This is the outer skin of a removable hood at the end of an automatic vehicle: both sides and the front face. People walk past it and carts brush it.

Datum: the hood's rear edge and the floor.
- The sides run flush with frame panels 1,330 mm apart, from 40 mm above the floor.
- The front follows a bow of R5,500 with its crown at 370 mm, like the bumper below it.
- A separate top is flat at 540 mm high as far as 152 mm, then falls at 20 degrees; it is welded in.
- A scanner looks out between 80 and 160 mm high, across the full width, from 309 mm forward. Another part closes the front below that.
- A 75 mm square switch box is centred 382 mm high on the front.
- A light with a 150 x 8 mm lens stands upright at each front corner, centred 300 mm high.
- The hood lifts off by hand or hoist. 120 a year.

Three separate sheets would put a weld at each front corner, just where the lights go and people brush past. So sides and front are one blank of 1.5 mm DC01, nearly 2 m long. It is laser cut flat and then rolled: a gentle R5,500 across the front and R35 at both corners.

All openings are cut in the flat. They are the 75 mm square for the switch box, two upright slots 8.4 mm wide for the 8 mm lenses, and the scanner's slot. The slot runs round both corners. Behind it the sides carry on down to 40 mm and hold the lower corners.

The upper edge follows the outline of the top, with R25 at the rear shoulder and R60 at the ridge. The top is welded inside it and ground flush. Edges that stay exposed are brushed to R0.3 before rolling. That takes in the outer edges at the upright ends of the scanner's slot: with only the slot's level edges brushed, 80 mm on each side would stay sharp as cut, just where feet and shins pass. The hood is painted after welding.

The model, in CadQuery:

```python
"""Hood wrap. Sides and bowed face in one rolled sheet, with the scanner slot, switch recess and light slots.

x runs forward from the vehicle's middle, 780 mm behind the hood's rear edge; z = 0 is the floor.
"""

from math import atan2, cos, degrees, radians, sin, sqrt, tan
import cadquery as cq

HALF_WIDTH = 665
FLOOR_GAP = 40
TOP_Z = 540
HOOD_X = 780
RIDGE_X = 932
NOSE_X = 1150
BOW_R, CORNER_R, SHOULDER_R, RIDGE_R = 5500, 35, 25, 60
SLOPE = 20
SKIN = 1.5
BOW_X = NOSE_X - BOW_R
CORNER_Y = HALF_WIDTH - CORNER_R
CORNER_X = BOW_X + sqrt((BOW_R - CORNER_R) ** 2 - CORNER_Y**2)
BLEND = degrees(atan2(CORNER_Y, CORNER_X - BOW_X))
SLOT_X, SLOT_LOW, SLOT_HIGH = 1089, 80, 160
POCKET, POCKET_Z, POCKET_X = 75, 382, 1115
LIGHT_LENGTH, LIGHT_WIDTH, LIGHT_Z, LIGHT_ANGLE = 150, 8, 300, 40
EDGE_BREAK = 0.3  # on the cut edges of pieces that are too long for the tumbler


def polar(radius, angle):
    return radius * cos(radians(angle)), radius * sin(radians(angle))


def hood_plan(inset=SKIN):
    """The hood's outline on the floor: straight sides, round corners and the bow."""

    def on(side, angle):
        x, y = polar(CORNER_R - inset, angle)
        return CORNER_X + x, side * (CORNER_Y + y)

    return (
        cq.Workplane("XY")
        .moveTo(HOOD_X, -(HALF_WIDTH - inset))
        .lineTo(*on(-1, 90))
        .threePointArc(on(-1, 45), on(-1, BLEND))
        .threePointArc((NOSE_X - inset, 0), on(1, BLEND))
        .threePointArc(on(1, 45), on(1, 90))
        .lineTo(HOOD_X, HALF_WIDTH - inset)
        .close()
    )


def slope_z(x):
    return TOP_Z - (x - RIDGE_X) * tan(radians(SLOPE))


def light_plane(side):
    return cq.Plane((CORNER_X, side * CORNER_Y, LIGHT_Z), (0, 0, 1), (*polar(1, side * LIGHT_ANGLE), 0))


far = NOSE_X + 10
side_view = (
    cq.Workplane("XZ")
    .polyline([(HOOD_X, FLOOR_GAP), (far, FLOOR_GAP), (far, slope_z(far)), (RIDGE_X, TOP_Z), (HOOD_X, TOP_Z)])
    .close()
    .extrude(HALF_WIDTH + 10, both=True)
    .edges(cq.selectors.NearestToPointSelector((HOOD_X, 0, TOP_Z)))
    .fillet(SHOULDER_R)
    .edges(cq.selectors.NearestToPointSelector((RIDGE_X, 0, TOP_Z)))
    .fillet(RIDGE_R)
)
scanner_slot = cq.Workplane("XY", origin=(SLOT_X, 0, SLOT_LOW)).box(
    far - SLOT_X, 2 * HALF_WIDTH, SLOT_HIGH - SLOT_LOW, centered=(False, True, False)
)
pocket = cq.Workplane("XY", origin=(POCKET_X, 0, POCKET_Z)).box(
    far - POCKET_X, POCKET, POCKET, centered=(False, True, True)
)
room = hood_plan().extrude(TOP_Z + 10).intersect(side_view).cut(scanner_slot).cut(pocket)

skin = room.faces().filter(
    lambda face: face.Area() > 5000
    and abs(face.normalAt().z) < 0.01
    and face.BoundingBox().xlen > 1
    and face.BoundingBox().zmax > SLOT_HIGH
)
sheets = [face.thicken(SKIN) for face in skin.vals()]
wrap = cq.Workplane(obj=sheets[0].fuse(*sheets[1:])).clean()
for side in (-1, 1):
    wrap = wrap.cut(
        cq.Workplane(light_plane(side)).slot2D(LIGHT_LENGTH, LIGHT_WIDTH + 0.4).extrude(CORNER_R + 5)
    )

# outer rim, foot, the scanner slot's lips and upright ends, and the openings; the other edges lie in seams
rim = wrap.edges(cq.selectors.NearestToPointSelector(((HOOD_X + RIDGE_X) / 2, HALF_WIDTH, TOP_Z))).val()
lips = (
    wrap.edges()
    .filter(lambda e: abs(e.startPoint().z - e.endPoint().z) < 0.001 and e.Center().z < SLOT_HIGH + SKIN)
    .vals()
)
ends = [
    wrap.edges(
        cq.selectors.NearestToPointSelector((SLOT_X, side * HALF_WIDTH, (SLOT_LOW + SLOT_HIGH) / 2))
    ).val()
    for side in (-1, 1)
]
openings = [edge for face in wrap.faces().vals() for wire in face.innerWires() for edge in wire.Edges()]
broken = [edge for edge in (rim, *lips, *ends, *openings) if edge.Length() > 2 * SKIN]

result = wrap.newObject(broken).fillet(EDGE_BREAK)
```
